- Covers the top and outer side of a battery box on a lift cart. 20 a year; taken off only with the deck raised.
- Heights are from the ground, y from the cart's middle, x from its centre line outward.
- Box frame: x 385 to 798, top at 376, with 2 mm end panels whose outer faces are at y = ±595.
- M6 threads on top: x = 400 at y = ±578 and ±193; x = 591.5 at y = ±578.
- M6 threads in the side: height 361 at y = ±578; height 92 at y = ±193.
- A 20 mm shaft sticks out through the side at height 162, 548 mm from the middle toward the front, which is on the right as one faces that side. It carries a lever outside, whose inner face is at x = 804, and stays in place.
- Keep the lower edge at least 55 mm above the ground.
- Splashes, knocks from feet. One or two people lift it.

Two faces and one edge make this a single fold: 2 mm DC01, cut by laser, bent once with a 2 mm inside radius, and powder-coated. It weighs about 14 kg, so one person can lift it.

The top is 415 mm wide and the side 316 high, down to 62 mm above the ground. It is 1,190 long, so it also covers the end panels' edges. Ten holes of 7 mm take the M6 screws, with play for a welded frame.

The shaft cannot be drawn out, so a plain hole would trap the cover. A slot 26 mm wide runs from the lower edge up to height 175 instead. It leaves 3 mm round the shaft, and the cover lifts straight off over it. Between slot and end 34 mm of sheet remain.

CAD program (OpenSCAD, mm):

```openscad
// Battery cover.

$fn = 96;
eps = 0.01;

ENDS = [-1, 1];  // front, rear
PROP_Y = -548;
PROP_Z = 162;
LEVER_SLOT = 26;
SHEET = 2;
SHEET_BEND = 2;
COVER_HOLE = 7;
BOX_IN = 385;
BOX_OUT = 800;
BOX_HALF = 595;
BOX_TOP = 378;
BOX_HEM = 62;
FRAME = [30, 30, 3];
FRAME_OUT = BOX_OUT - SHEET;
FRAME_HALF = BOX_HALF - SHEET;
FRAME_TOP = BOX_TOP - SHEET;
FRAME_XS = [BOX_IN + FRAME[0] / 2, FRAME_OUT - FRAME[0] / 2];
FRAME_Y = FRAME_HALF - FRAME[0] / 2;
FRAME_Z = FRAME_TOP - FRAME[0] / 2;
BOX_MID = (BOX_IN + FRAME_OUT) / 2;
TOP_SCREWS_Y = [for (k = [-3, -1, 1, 3]) FRAME_Y * k / 3];
SILL_SCREW_Z = 92;
BOX_TOP_SCREWS = concat(
    [for (y = TOP_SCREWS_Y) [FRAME_XS[0], y]],
    [for (s = ENDS) [BOX_MID, s * FRAME_Y]]
);
BOX_SIDE_SCREWS = concat(
    [for (s = ENDS) [s * FRAME_Y, FRAME_Z]],
    [for (i = [1, 2]) [TOP_SCREWS_Y[i], SILL_SCREW_Z]]
);
LEVER_SLOT_H = 2 * (PROP_Z - BOX_HEM) + LEVER_SLOT;

// A rectangle from (across, down) to the corner (x, y), which is rounded to r.
module rounded_corner(corner, across, down, r) {
    x = corner[0];
    y = corner[1];
    hull() {
        polygon([[across, down], [x, down], [across, y]]);
        translate([x - r, y - r]) circle(r);
    }
}

// A sheet bent through a right angle. It runs along x from across to the outside corner (x, y), then down to that y.
module bent_section(corner, across, down, radius, thickness) {
    difference() {
        rounded_corner(corner, across, down, radius + thickness);
        rounded_corner(corner - [thickness, thickness], across - eps, down - eps, radius);
    }
}

// A hole down along -z from a face at z = 0.
module hole(d, depth) {
    translate([0, 0, -depth - eps]) cylinder(d = d, h = depth + 2 * eps);
}

// Drawn in its section across the cart: x outward from the centre line, y up from the ground, z toward the back from the cart's middle.
module box_cover() {
    difference() {
        linear_extrude(height = 2 * BOX_HALF, center = true)
            bent_section([BOX_OUT, BOX_TOP], BOX_IN, BOX_HEM, SHEET_BEND, SHEET);
        for (p = BOX_TOP_SCREWS)
            translate([p[0], BOX_TOP, p[1]]) rotate([-90, 0, 0]) hole(COVER_HOLE, SHEET);
        for (p = BOX_SIDE_SCREWS)
            translate([BOX_OUT, p[1], p[0]]) rotate([0, 90, 0]) hole(COVER_HOLE, SHEET);
    }
}

difference() {
    box_cover();
    translate([BOX_OUT, BOX_HEM, PROP_Y])
        cube([4 * SHEET, LEVER_SLOT_H, LEVER_SLOT], center = true);  // open below, so the cover comes off over the shaft
}
```
